The bumper comes in two halves that slide onto the robot from front and rear and meet at the middle of each side. This part is the stiff backing along one side of one half. Four a year.

Measure lengthwise from the seam and upward from the floor. The finished bumper spans 24 to 151 in height, and its cloth turns the edges with a 4 mm radius. At the seam each half keeps 1.8 mm back, again with a 4 mm cloth edge. At the far end, 358.3 from the seam, a cross board is screwed on from outside. Foam is glued to the outer face and cloth is stapled on.

At the seam a 10 mm pin at height 57.15 points along the board. The bolt inside it ends 34.6 from the seam. The board must slide onto this pin and be held sideways by it. Another robot may push with 700 N at mid-length.

Staples, glue and wood screws all have to hold, and the board must be stiff yet cheap. Plywood 19 mm thick does that.

The cloth's edges set the outline: 127 − 2 × 4 = 119 mm high, and from 5.8 to 358.3 mm along, so 352.5 mm long. As a beam between pin and cross board it sees 700 × 352 / 4 = 62 N·m. With 119 × 19² / 6 = 7,160 mm³ that is under 9 MPa, which plywood bears easily.

The pin's hole is bored into the end grain at mid-thickness, 29.15 mm above the lower edge. At 10.5 mm it slides on by hand. It is 32 mm deep, because the bolt's end reaches 28.8 mm into the board.

The other end has two 3 mm pilot holes, 22 mm deep and 25 mm from the edges, so that the cross board's screws don't split the plies.

The model, in build123d:

```python
"""Side board. x runs from the seam, and y up from the board's lower edge, which lies 28 above the floor."""

import math
from functools import cache
from build123d import *

def polar(r, angle, centre=(0, 0)):
    return centre[0] + r * math.cos(math.radians(angle)), centre[1] + r * math.sin(math.radians(angle))


def bearing_of(a, b):
    """The direction from a to b, in degrees."""
    return math.degrees(math.atan2(b[1] - a[1], b[0] - a[0]))


RAIL_H = 50.8
RAIL_Z = 31.75  # underside of the rails
BUMPER_IN = 357.5
BUMPER_Z = 24
BUMPER_H = 127
CLOTH, BOARD, BUMPER_GAP, HEM_R = 0.8, 19, 1.8, 4
SEAM_PIN_Z = RAIL_Z + RAIL_H / 2
SEAM_PIN_HOLE = 10.5


def closed(corners):
    """A face from corners, each one point or the three points of an arc, joined by straight lines."""
    edges = []
    for corner, after in zip(corners, corners[1:] + corners[:1]):
        if len(corner) == 3:
            edges.append(Edge.make_three_point_arc(*corner))
        if math.dist(corner[-1], after[0]) > 1e-5:
            edges.append(Edge.make_line(corner[-1], after[0]))
    face = Face(Wire(edges))
    return face if face.normal_at().Z > 0 else -face


def outline(points, r=0):
    """A polygon with its corners rounded by r, or by a point's own third number."""
    corners = []
    for before, p, after in zip(points[-1:] + points[:-1], points, points[1:] + points[:1]):
        radius, a, b = p[2] if len(p) > 2 else r, bearing_of(p, before), bearing_of(p, after)
        half = ((b - a + 180) % 360 - 180) / 2
        leg, rise = radius / math.tan(math.radians(abs(half))), radius / math.sin(math.radians(abs(half))) - radius
        corners.append([polar(leg, a, p), polar(rise, a + half, p), polar(leg, b, p)] if radius else [p[:2]])
    return closed(corners)


def cut_plate(edge, thickness, *openings):
    """A flat piece lying on z = 0: its outline less lists of openings."""
    with BuildPart() as plate:
        with BuildSketch():
            add(edge)
            if faces := [face for group in openings for face in group]:
                add(faces, mode=Mode.SUBTRACT)
        extrude(amount=thickness)
    return plate.part


BOARD_IN = BUMPER_IN + CLOTH
BOARD_Z = BUMPER_Z + HEM_R
BOARD_H = BUMPER_H - 2 * HEM_R
BOARD_END = BUMPER_GAP + HEM_R
BOARD_SCREWS_Z = (25, BOARD_H - 25)


@cache
def make_side_board():
    with BuildPart() as board:
        add(cut_plate(outline([(BOARD_END, 0), (BOARD_IN, 0), (BOARD_IN, BOARD_H), (BOARD_END, BOARD_H)]), BOARD))
        with Locations(Plane((BOARD_END, SEAM_PIN_Z - BOARD_Z, BOARD / 2), z_dir=(-1, 0, 0))):
            Hole(SEAM_PIN_HOLE / 2, 32)
        for z in BOARD_SCREWS_Z:
            with Locations(Plane((BOARD_IN, z, BOARD / 2), z_dir=(1, 0, 0))):
                Hole(1.5, 22)
    return board.part


result = make_side_board()
```
